This is the wheel body of a pool robot, 80,000 a year, running flooded in chlorinated, sandy water. It must not trap air.

Datum: the tread's inner edge on the axle, outward positive. It turns on a fixed acetal bush, 25 mm across and tapering 0.5 degrees outward, between a flange at -14 and a retaining disc at +21. A gear with a 31.1 mm bore and three 4 mm holes on a 23.5 mm radius seats at -7; 3.5 x 13 screws pass its 3 mm web. The TPU tyre is 36 mm wide with a 144.8 mm bore and will be moulded to suit your rim; it must neither slip nor walk off. A cover seats at +32.6, with lugs inside the rim out to radius 70.3. Its four hooks, 8.6 mm wide, catch at (±26, ±36) on a face at -1.

Loads: 100 N at the tread's middle, 5 N m at peak.

Glass-filled polypropylene is stiff, takes up almost no water and stands chlorine, so the wheel is one moulding in it.

The hub runs from -13.7 to +20.7, which leaves 0.3 mm of play at each end. The tread's middle at +18 falls within that length, so the 100 N doesn't tip the wheel on its bush. The bore follows the bush's taper with 0.25 mm on the diameter, room for fine sand.

The rim is 146.4 mm across, so the tyre sits stretched by about 1%. Stretch alone might slip, so ten keys carry the drive: 5 N m / 0.073 m / 10 = 7 N each. They are ramped on the outside for fitting and square on the inside, which stops the tyre walking outward. A flange stops it inward. The flange is notched under each key, so the mould needs no slides there.

A 3 mm web with six ribs joins hub and rim. Six slots 12 mm wide let air and water through, four small ones take the cover's hooks, and three bosses the gear's screws.

The six slots run from radius 53 to 70.5, just past the rim's inside at 70.2. Round 12 mm holes ending at radius 65 would, even with a hole at the top, leave a pocket 5 mm high, about 6 cm³, under the rim behind the cover. The slots also cut through the fillet at the rim's root, so no lip holds the air back, and it leaves as each slot passes the top. A wheel that enters the water with a rib at the top holds about 8 cm³ until it turns; after that the rim's draft keeps back only some 0.03 cm³.

CAD program (CadQuery, mm):

```python
"""Wheel. From the tread's inner edge outward."""

import math
import cadquery as cq

TREAD_IN = 157
PLATE = 3
HIGH_GEAR_X = 147
SPIGOT_X = 178
BUSH_D = 25
BUSH_X = 141
RIM_R = 73.2
COVER_X = 189.6
TYRE_KEYS, KEY_W, KEY_Z, KEY_L, KEY_RAMP = 10, 4, 5, 11, 20      # the keys drive the tyre, and their inner ends keep it against the flange
GEAR_SCREW_R, HOOK_U, HOOK_V = 23.5, 26, 36
BOSS_D = 7.5
PILOT_D = 2.8


def slope(degrees):
    return math.tan(math.radians(degrees))


def plan(z):
    """A workplane across the axle at height z."""
    return cq.Workplane("XY", origin=(0, 0, z))


def boss(seat, length, d=BOSS_D):
    """A screw boss from its seat to its root."""
    return cq.Workplane(obj=cq.Solid.makeCone(d / 2, d / 2 + length * slope(0.7), length, cq.Vector(0, 0, seat)))


def around(count, radius, part):
    """Copies of a part, spaced evenly on a circle."""
    return plan(0).polarArray(radius, 0, 360, count).eachpoint(lambda loc: part.val().moved(loc))


def key_notch():
    """The flange is open under each key, whose ledge then needs no side core."""
    widening = 2 * (KEY_Z + 2) * slope(3)
    return (
        plan(-2)
        .rect(4 + widening, KEY_W + 0.4 + widening)
        .workplane(offset=KEY_Z + 2)
        .rect(4, KEY_W + 0.4)
        .loft(ruled=True)
    )


top, inner, outer = COVER_X - TREAD_IN, BUSH_X + 2.3 - TREAD_IN, SPIGOT_X - 0.3 - TREAD_IN
bore = lambda z: (BUSH_D + 0.25) / 2 - (z - inner) * slope(0.5)
seat = HIGH_GEAR_X + PLATE - TREAD_IN

ramp = KEY_L * slope(KEY_RAMP)
key = (
    plan(KEY_Z)
    .rect(3.6, KEY_W)
    .extrude(KEY_L, taper=0.5)
    .cut(
        cq.Workplane("XZ")
        .polyline([(ramp, KEY_Z), (ramp, KEY_Z + 2 * KEY_L), (-ramp, KEY_Z + 2 * KEY_L)])
        .close()
        .extrude(KEY_W, both=True)
    )
)

# past the rim's inside and through the fillet at its root, so that no air stays
vent = (
    plan(-2)
    .box(RIM_R - 2.7 - 53, 12, 5.2, centered=(False, True, False))
    .edges("|Z and <X")
    .fillet(5)
)

# hub, web, rim and flange
wheel = (
    cq.Workplane("XZ")
    .polyline([
        (bore(inner) + 0.5, inner), (15.3, inner), (15.5, -1), (RIM_R + 1.5, -1), (RIM_R + 1.5, 0), (RIM_R, 0),
        (RIM_R - 0.3, top), (RIM_R - 2.7, top), (RIM_R - 3, 2),
        (15.5, 2), (15.2, outer), (bore(outer), outer), (bore(inner + 0.5), inner + 0.5),
    ])
    .close()
    .revolve(360, (0, 0, 0), (0, 1, 0))
    .edges("%CIRCLE")
    .filter(lambda e: abs(e.Center().z - 2) < 0.01)
    .fillet(1)
)

# keys, ribs and screw bosses
wheel = (
    wheel
    .union(around(TYRE_KEYS, RIM_R - 0.5, key))
    .union(plan(2).polarArray(42.8, 30, 360, 6).rect(57, 1.9).extrude(14, taper=0.7))
    .union(around(3, GEAR_SCREW_R, boss(seat, 2 - seat)))
    .union(plan(2).polarArray(GEAR_SCREW_R, 0, 360, 3).circle(6.5 / 2).extrude(2, taper=1))
)

# pilot holes, vents, key notches and hook slots
wheel = (
    wheel
    .cut(plan(seat).polarArray(GEAR_SCREW_R, 0, 360, 3).circle(PILOT_D / 2).extrude(12))
    .cut(around(6, 53, vent))
    .cut(around(TYRE_KEYS, RIM_R + 1.7, key_notch()))
    .cut(plan(-1).rarray(2 * HOOK_U, 2 * (HOOK_V - 2.1), 2, 2).rect(9, 4.4).extrude(3))
)

result = wheel
```
